The motor of a welding positioner sits under a sheet hood that is open at the rear and below. This piece closes both openings and carries the sockets for the motor's leads.

Lengths run rearward from the hood's front edge, depths down from the table's axis.

- The hood is 248 mm long and 200 mm wide inside. Its roof's underside is at 25 mm depth, and its sides end at 190 mm.
- The roof's two long edges are bevelled by 28 mm at 45°. The sides' lower rear corners are cut off by the same amount.
- The motor ends at 162 mm and reaches down to 154 mm. The leads need at least 70 mm behind it.
- Two round panel sockets, 33 mm across behind a 46 mm flange, each with M3 screws on a 36 mm square, face rearward.
- The piece becomes part of the hood, which is then painted.
- Exposed to spatter. 120 a year.

One strip of sheet can close the rear, the bevelled corner and the underside, so there is a single piece to weld in. It is 2 mm DC01, laser-cut and bent twice by 45°, with an inner radius of 2 mm.

The strip is 200 mm wide and fits between the hood's sides. Its rear wall stands at the hood's end and leaves 84 mm behind the motor. The slope follows the sides' cut corners, and the bottom runs forward to the hood's front edge with its inner face at 188 mm depth, 34 mm below the motor.

Both upper corners are cut at 45° to follow the roof's bevels.

The sockets sit side by side at 100 mm depth, 35 mm left and right of the middle. Their 46 mm flanges then have 24 mm between them, enough to grip a plug's ring. Each has a 34 mm hole and four 3.4 mm holes, cut while the sheet is flat.

The model, in build123d:

```python
"""Motor cover end."""

import math
from collections import namedtuple
from build123d import *

UP = Rot(0, 0, 0)
BACK = Rot(0, -90, 0)
ACROSS = Location(Plane.YZ)  # a face that stands across the hood's length
UNDER_Z = (Align.CENTER, Align.CENTER, Align.MAX)


def grid(xs, ys, z=0):
    return [Pos(x, y, z) for x in xs for y in ys]


def both(a):
    return -a, a


def within(frame, places, then=UP):
    return [frame * place * then for place in places]


CLEAR = {3: 3.4, 4: 4.5, 5: 5.5, 6: 6.6, 8: 9, 10: 11, 12: 13.5, 16: 17.5}
SHEET_T, SHEET_R = 2, 2
HOOD_W, HOOD_L, HOOD_TOP, HOOD_BOTTOM, HOOD_CHAMFER = 200, 248, -24, -190, 28  # motor cover, from the table's axis
Shell = namedtuple("Shell", "hole flange bolts")
SMALL_SHELL = Shell(34, 46, 36)
HOOD_SOCKETS = [(-100, y) for y in both(35)]


def bore(places, d, depth):
    with Locations(*places):
        Cylinder(d / 2, depth, align=UNDER_Z, mode=Mode.SUBTRACT)


def outline(corners, radius=0):
    face = Face(Wire.make_polygon([(x, y, 0) for x, y in corners]))
    face = face if face.normal_at().Z > 0 else Face(Wire.make_polygon([(x, y, 0) for x, y in corners[::-1]]))
    return face.fillet_2d(radius, face.vertices()) if radius else face


def folded(middle, thickness, radius, y0, y1):
    """Adds a sheet from y0 to y1 whose middle runs through (x, z) corners, bent with that inner radius."""
    with BuildSketch(Plane.XZ.offset(-y1), mode=Mode.PRIVATE) as section:
        with BuildLine():
            corners = [Vector(*p) for p in middle]
            ways = [(b - a).normalized() for a, b in zip(corners, corners[1:])]
            normals = [Vector(-w.Y, w.X) for w in (ways[0], *ways, ways[-1])]
            mitres = [(a + b) * (thickness / 2 / (1 + a.dot(b))) for a, b in zip(normals, normals[1:])]
            Polyline(*[p + m for p, m in zip(corners, mitres)], *[p - m for p, m in zip(corners, mitres)][::-1], close=True)
        make_face()
        for p, m, a, b in zip(corners[1:], mitres[1:], ways, ways[1:]):
            inward = m * math.copysign(1, a.cross(b).Z)
            fillet(section.vertices().sort_by_distance(p + inward)[0], radius)
            fillet(section.vertices().sort_by_distance(p - inward)[0], radius + thickness)
    extrude(section.sketch, y1 - y0, dir=(0, -1, 0))


def socket_screws(shell):
    return grid(both(shell.bolts / 2), both(shell.bolts / 2))


HOOD_HALF, HOOD_LOW = (HOOD_W + SHEET_T) / 2, HOOD_BOTTOM + SHEET_T / 2
MOTOR_COVER_END = [(SHEET_T / 2 - HOOD_L, HOOD_TOP - SHEET_T / 2), (SHEET_T / 2 - HOOD_L, HOOD_LOW + HOOD_CHAMFER), (SHEET_T / 2 + HOOD_CHAMFER - HOOD_L, HOOD_LOW), (0, HOOD_LOW)]
HOOD_SOCKET_AT = [Pos(-HOOD_L, y, z) * BACK for z, y in HOOD_SOCKETS]

with BuildPart() as part:
    folded(MOTOR_COVER_END, SHEET_T, SHEET_R, *both(HOOD_W / 2))
    for side in (-1, 1):
        corner = outline([(side * (HOOD_HALF - HOOD_CHAMFER - 2), HOOD_TOP), (side * HOOD_HALF, HOOD_TOP), (side * HOOD_HALF, HOOD_TOP - HOOD_CHAMFER - 2)])
        extrude(ACROSS * corner, -HOOD_L, mode=Mode.SUBTRACT)
    for at in HOOD_SOCKET_AT:
        bore([at], SMALL_SHELL.hole, SHEET_T)
        bore(within(at, socket_screws(SMALL_SHELL)), CLEAR[3], SHEET_T)

result = part.part
```
